Two pins locate each arm of a drone in the closed end of its fuselage. Their holes go right through the wall and would let rain in. A stick-on membrane vent, 19 mm across, is to cover each hole from inside, but the pin's tip is in its way. A piece is needed to hold the vent off.

- Pins are 12 and 14 mm in diameter, in holes 0.1 mm larger. One piece should suit both.
- The tips stand 9 mm past the wall's inner face.
- The wall is flat aluminium for 14.5 mm above and below the hole's centre.
- The pin must never touch the piece or the membrane.
- The joint to the wall keeps out rain and needs no screws. It carries only the vent's 1 g.
- Wanted: 1,200 a year.

Nothing here carries load, so I want the cheapest ring that clears the pin: a slice of 6061 tube, sawn, tumbled and anodised.

The thicker pin sets the bore. 15 mm leaves 0.5 mm all round a 14 mm pin, and the 12 mm one has more. The outside is 20 mm, so the 19 mm vent lies wholly on the end face and sticks to a band 2 mm wide. It also stays well inside the flat part of the wall.

The length is 11 mm, which keeps the membrane 2 mm beyond the tip. The other end is bonded to the wall around the hole, and the glue is the seal. Nothing on the ring centres it, and if it sits 0.5 mm off, the thicker pin rubs on it. So a stepped acetal plug, 12 or 14 mm in the hole and a slip fit in the ring's bore, holds it until the glue sets. Glue that has squeezed into the bore is then cleaned out, before the vent goes on.

The part in CadQuery (millimetres):

```python
"""Vent ring. Bonded round a pin's hole inside the fuselage's closed end, it carries the vent clear of the pin's tip"""

import cadquery as cq

PIN_PAST = 9
VENT_RING = (20, 15, PIN_PAST + 2)  # outside, bore, length

d, bore, length = VENT_RING
ring = cq.Workplane("XY").circle(d / 2).circle(bore / 2).extrude(length)

result = ring
```
